The valve ships with a cap that guards its pin on site and shuts the valve by hand for a few hours. Datum: the end face of the valve's neck; heights are upwards.

- Neck: M30 x 1.5, 29.85 mm outside, from the datum to 6.5 mm below. Under the thread the neck is 26.2 mm or less.
- Pin: 3.95 mm, with a chamfered tip 3.3 mm across, 14.0 mm up when open. It must go down 2.7 mm.
- Inside the cap stand a 19 mm hexagon up to 7 mm and a 14 mm hexagon up to 9.5 mm.

Shutting off 10 bar takes about 167 N on the pin; a firm hand may reach 230 N. The neck can be at 100 °C. Fitters have wet or greasy hands. The cap is thrown away once the thermostatic head goes on, so it must be cheap. 300,000 a year.

A throw-away part at this volume is injection moulded. PA6 stays firm on a 100 °C neck, where ABS softens.

The thread is moulded too and pushed off its core, which saves an unscrewing tool. That needs an unfilled grade and a shallow thread: 28.8 mm inside and 30.3 mm at the root, a difference of about 5% of the diameter. Wall and thread have 1° of draft. The last turn fades out under the shoulder of the grip band, where the wall gets thinner.

The pin bears in a 4 mm socket in an 8 mm boss, with 4 mm of solid plastic over it. At 230 N the tip presses with 27 MPa, which hot PA6 bears for a short while, not for weeks.

Fine ribs between seven broad flutes give grip. Over them the cap measures 34 mm, and it is 24 mm high. Twelve shallow notches mark the rim.

CAD program (FreeCAD, mm):

```python
"""Cap, upright along Z from its rim, which is 6 mm below the neck's end face with the valve open. Levels named _Y are from the pipe's axis."""

from math import atan, degrees, radians, sqrt, tan

import FreeCAD as App
import Part
from FreeCAD import Vector

HEAD_PITCH = 1.5
METRIC = HEAD_PITCH, 60, 0.9, 0.25  # M30 x 1.5 for a thermostatic head: pitch, flanks, depth, tip
CLOSING = 11.5
STROKE = 2.5
COLLAR_Y = 22.5
HEAD_Y = 29
BAND_D, BAND_L, FLUTES, RIBS, RIB_R, RIB_H = 33.3, 9.7, 7, 16, 0.4, 0.3  # so many ribs from one broad flute to the next
CROWN_D, CROWN_L, CROWN_ROUND, CAP_DRAFT = 31.2, 20.2, 1.5, 1
CAP_Y, RIM_D, RIM_L, NOTCHES, NOTCH_D, NOTCH_W, NOTCH_L = 23, 30.5, 1, 12, 31.8, 4, 0.5
DOME, ROOF_T, BOSS_D, BOSS_H = 3.8, 2.5, 8, 1  # the pin bears in a socket in the boss
CAP_MAJOR, CAP_MINOR, CAP_TURNS = 30.3, 28.8, 7  # M30 x 1.5, moulded with draft and pushed off its core
CAP_RUN_OUT = [(BAND_D, BAND_L - 1.5), (BAND_D - 8, BAND_L + 1.5)]  # the last turn fades out under the band's shoulder
GUIDE_D = 4
PIN_Y = HEAD_Y + CLOSING + STROKE
CAP_START = COLLAR_Y + HEAD_PITCH / 2 - CAP_Y  # the cap's groove meets the crest of the neck's thread

ORIGIN, Z = Vector(0, 0, 0), Vector(0, 0, 1)


def slope(angle):
    return tan(radians(angle))


def at(x, z):
    return Vector(x, 0, z)


def section(points):
    """Half section through (diameter, level) points, to revolve about Z or to sweep."""
    corners = [at(d / 2, level) for d, level in points]
    return Part.makePolygon(corners + corners[:1])


def inside(points):
    """The core that an outline encloses, in to the axis."""
    return [(0, points[0][1]), *points, (0, points[-1][1])]


def helix(form, root_d, start, turns, way, taper):
    """The groove of a right-hand thread about Z that narrows upwards by taper; way is -1 in a nut."""
    pitch, flanks, depth, tip = form
    rise = depth + 0.1
    length = turns * pitch
    end, end_d = start + length, root_d - taper * length
    half, top_d = tip / 2 + rise * slope(flanks / 2), end_d + 2 * way * rise
    groove = section([(end_d, end - tip / 2), (top_d, end - half), (top_d, end + half), (end_d, end + tip / 2)])
    # makeHelix only widens, so the path runs down from the narrow end
    path = Part.makeHelix(pitch, length, end_d / 2, degrees(atan(taper / 2)))
    path.Placement = App.Placement(at(0, end), App.Rotation(Vector(1, 0, 0), 180))
    return path.makePipeShell([groove], True, True)


def arc(start, end, centre):
    """The shorter arc about centre."""
    middle = centre + (start + end - centre * 2).normalize() * (start - centre).Length
    return Part.Arc(start, middle, end).toShape()


def round_off(foot, corner, hand, arc_centre, arc_r, r):
    """Start, end and centre of the round between the side from foot to corner and an arc; hand is 1 to the side's right, -1 to its left."""
    side = (corner - foot).normalize()
    offset = corner + at(side.z, -side.x) * (hand * r)
    reach = offset - arc_centre
    along = reach.dot(side)
    shift = sqrt(along**2 - reach.dot(reach) + (arc_r - r) ** 2) - along
    round_centre = offset + side * shift
    outward = (round_centre - arc_centre).normalize()
    return corner + side * shift, arc_centre + outward * arc_r, round_centre


lean, top, pin_z = 2 * slope(CAP_DRAFT), CROWN_L + DOME, PIN_Y - CAP_Y

crown_foot = at(CROWN_D / 2, BAND_L + 0.7)
crown_edge = at((CROWN_D - lean * (CROWN_L - BAND_L)) / 2, CROWN_L)
boss_edge = at(BOSS_D / 2, pin_z - BOSS_H)
boss_foot = at(BOSS_D / 2 + 1, top - ROOF_T - 0.4)
roof_foot = at(CAP_MINOR / 2, RIM_L + 0.8)
roof_edge = at((CAP_MINOR - lean * (CROWN_L - ROOF_T)) / 2, CROWN_L + 0.5 - ROOF_T)

# the dome is level at the axis
dome_r = (crown_edge.x**2 + DOME**2) / (2 * DOME)
dome_centre = at(0, top - dome_r)

# the roof's arc leaves the boss along (1, -0.15)
chord, down = roof_edge - boss_foot, at(-0.15, -1).normalize()
roof_r = chord.dot(chord) / (2 * chord.dot(down))
roof_centre = boss_foot + down * roof_r

# the round between the boss and the roof touches the boss's side and the roof's arc
round_start, round_end, round_centre = round_off(boss_edge, boss_foot, 1, roof_centre, roof_r, BOSS_H)

crown_start, crown_end, crown_centre = round_off(crown_foot, crown_edge, -1, dome_centre, dome_r, CROWN_ROUND)
corner_start, corner_end, corner_centre = round_off(roof_foot, roof_edge, -1, roof_centre, roof_r, CROWN_ROUND)

outside = Part.makePolygon([
    at(RIM_D / 2, 0),
    at(BAND_D / 2, 0),
    at((BAND_D - lean * BAND_L) / 2, BAND_L),
    crown_foot,
    crown_start,
])
boss = Part.makePolygon([
    at(0, top),
    at(0, pin_z),
    at(GUIDE_D / 2, pin_z),
    at(GUIDE_D / 2 + 0.4, pin_z - BOSS_H),
    boss_edge,
    round_start,
])
bore = Part.makePolygon([
    corner_start,
    roof_foot,
    at(RIM_D / 2 - 0.05, RIM_L),
    at(RIM_D / 2, 0),
])
wall = Part.Wire([
    *outside.Edges,
    arc(crown_start, crown_end, crown_centre),
    arc(crown_end, at(0, top), dome_centre),
    *boss.Edges,
    arc(round_start, round_end, round_centre),
    arc(round_end, corner_end, roof_centre),
    arc(corner_end, corner_start, corner_centre),
    *bore.Edges,
])
cap = Part.Face(wall).revolve(ORIGIN, Z, 360)

thread = helix(METRIC, CAP_MAJOR, CAP_START, CAP_TURNS, way=-1, taper=lean)
run_out = Part.Face(section(inside([(BAND_D, -HEAD_PITCH), *CAP_RUN_OUT]))).revolve(ORIGIN, Z, 360)
cap = cap.cut(thread.common(run_out))

# grip ribs
step = 360 / FLUTES / (RIBS + 1)
rib = Part.makeCone(RIB_R, RIB_R - lean * BAND_L / 2, BAND_L, at(-(BAND_D / 2 + RIB_H - RIB_R), 0))
ribs = [
    rib.rotated(ORIGIN, Z, flute * 360 / FLUTES + i * step)
    for flute in range(FLUTES)
    for i in range(1, RIBS + 1)
]
cap = cap.fuse(ribs)

# notches in the rim
notch = Part.makeBox(NOTCH_W, NOTCH_W, NOTCH_L, Vector((NOTCH_D - NOTCH_W) / 2, -NOTCH_W / 2, 0))
notches = Part.makeCompound([notch.rotated(ORIGIN, Z, (i + 0.5) * 360 / NOTCHES) for i in range(NOTCHES)])
cap = cap.cut(notches.common(Part.makeCylinder(NOTCH_D / 2, NOTCH_L)))

result = cap.removeSplitter()
Part.show(result)
```
